This part joins a folding rotor arm to a drone's frame. Take the face where the open arm meets it as x = 0, with the arm's axis as centre. The frame's seat is 40 mm behind, with four M6 threads at 20 mm to each side and 19 mm up and down, round a 30 mm cable hole. The arm's knuckle, 51.9 mm high with its bushes, turns 133.5° on a 10 mm pin at x = -21, 39 mm to one side. On the other side a latch hook 28 mm high grips a catch pin at x = -14, 42.5 mm out, with a 10 mm body above the hook and a 6.5 mm tail below. The arm brings 474 N m of upward bending, with up to 12 kN on the hinge pin. Cables and an 8 mm hose cross the joint. We make 1,600 a year, used wet and dusty.

The bores must stay in line under high load, so the base is milled from 7075 in three set-ups and both lugs are reamed in one pass.

It is a fork 70 mm high on an 8 mm flange. On the pin's side the gap is 52 mm, which gives the knuckle 0.1 mm of play, and the lugs are 9 mm thick. With 12 kN on one lug the pin presses with 12,000 / (9 x 10) = 133 MPa. On the latch side the gap narrows to 30 mm, and the 20 mm jaws hold the catch pin close to the hook.

The ends of the fork are the arm's open stop. The bending puts about 5 kN on each of the lower M6 screws.

A 30 mm opening passes the cables. A 14 mm slot leads from it toward the pin for the hose, and the flange is cut away there to let the folded arm in.

The model, in FreeCAD:

```python
"""Hinge base."""

import math

import FreeCAD as App
import Part
from FreeCAD import Vector

CLEAR = {3: 3.4, 4: 4.5, 5: 5.5, 6: 6.6, 8: 9}
PIN_AT = (-21, 39)
PIN_D = 10
BASE_L, BASE_W, BASE_H, BASE_FLANGE, FORK_GAP, BASE_SCREW, CABLE_BORE = 40, 64, 70, 8, 52, (20, 19), 30
CATCH_AT = (-14, -43)
LEVER_H = 28
CATCH_BAR = 10
CATCH_TAIL = 6.5
CATCH_THROW = 0.5
CATCH_AXIS = (CATCH_AT[0], CATCH_AT[1] + CATCH_THROW)
DOWN = (0, 0, -1)
BOTH = (1, -1)
YZ = App.Placement(Vector(0, 0, 0), App.Rotation(Vector(1, 1, 1), 120))     # x along y, y along z


def outline(points):
    """A face through (x, y) or (x, y, corner radius)."""
    corners = [Vector(p[0], p[1], 0) for p in points]
    bends = []
    for i, (x, y, *own) in enumerate(points):
        corner = corners[i]
        if not own:
            bends.append((corner, None, corner))
            continue
        r = own[0]
        back = (corners[i - 1] - corner).normalize()
        ahead = (corners[(i + 1) % len(corners)] - corner).normalize()
        angle = back.getAngle(ahead) / 2
        run = r / math.tan(angle)
        middle = corner + (back + ahead).normalize() * (r / math.sin(angle) - r)
        bends.append((corner + back * run, middle, corner + ahead * run))
    edges = []
    for i, (start, middle, end) in enumerate(bends):
        edges.append(Part.LineSegment(bends[i - 1][2], start).toShape())
        if middle is not None:
            edges.append(Part.Arc(start, middle, end).toShape())
    return Part.Face(Part.Wire(edges))


def drilled(bores):
    """What drills and reamers take out."""
    cuts = []
    for at, along, d, depth in bores:
        axis = Vector(*along)
        cuts.append(Part.makeCylinder(d / 2, depth + 0.5, Vector(*at) - axis * 0.5, axis))
    return cuts


def base_screws():
    return [(a * BASE_SCREW[0], b * BASE_SCREW[1]) for a in BOTH for b in BOTH]


# at, along, d, depth
HINGE_BASE_BORES = [((*PIN_AT, BASE_H / 2), DOWN, PIN_D, BASE_H + 1),
                    ((*CATCH_AXIS, BASE_H / 2), DOWN, CATCH_BAR + 0.03, 22),
                    ((*CATCH_AXIS, BASE_H / 2), DOWN, CATCH_TAIL + 0.03, BASE_H + 1),
                    *[((BASE_FLANGE - BASE_L, y, z), (-1, 0, 0), CLEAR[6], BASE_FLANGE + 0.5) for y, z in base_screws()]]

half, gap, jaw = BASE_W / 2, FORK_GAP / 2, LEVER_H / 2 + 1

plan = [(-BASE_L, -half, 2), (-27, -half, 7), (-22, -51, 7), (-6, -51, 7), (0, -half, 2), (0, half, 2), (-11, 51, 11), (-32, 51, 11), (-BASE_L, half, 2)]
base = outline(plan).extrude(Vector(0, 0, BASE_H)).translated(Vector(0, 0, -BASE_H / 2))

fork = [(60, -gap), (60, gap), (-29, gap, 5), (-29, jaw, 1), (-60, jaw), (-60, -jaw), (-29, -jaw, 1), (-29, -gap, 5)]
base = base.cut(outline(fork).transformed(YZ.toMatrix()).extrude(Vector(BASE_FLANGE - BASE_L, 0, 0)))

# way for the leads, and a slot for the hose
bore = Part.Face(Part.Wire(Part.Circle(Vector(0, 0, 0), Vector(0, 0, 1), CABLE_BORE / 2).toShape()))
slot = outline([(0, -7), (60, -7), (60, 7), (0, 7)])
sleeve = outline([(30, -gap, 5), (70, -gap, 5), (70, gap, 5), (30, gap, 5)])     # room for the folded sleeve
for face in (slot, bore, sleeve):
    base = base.cut(face.transformed(YZ.toMatrix()).extrude(Vector(-BASE_L, 0, 0)))

for cut in drilled(HINGE_BASE_BORES):
    base = base.cut(cut)

result = base.removeSplitter()
Part.show(result)
```
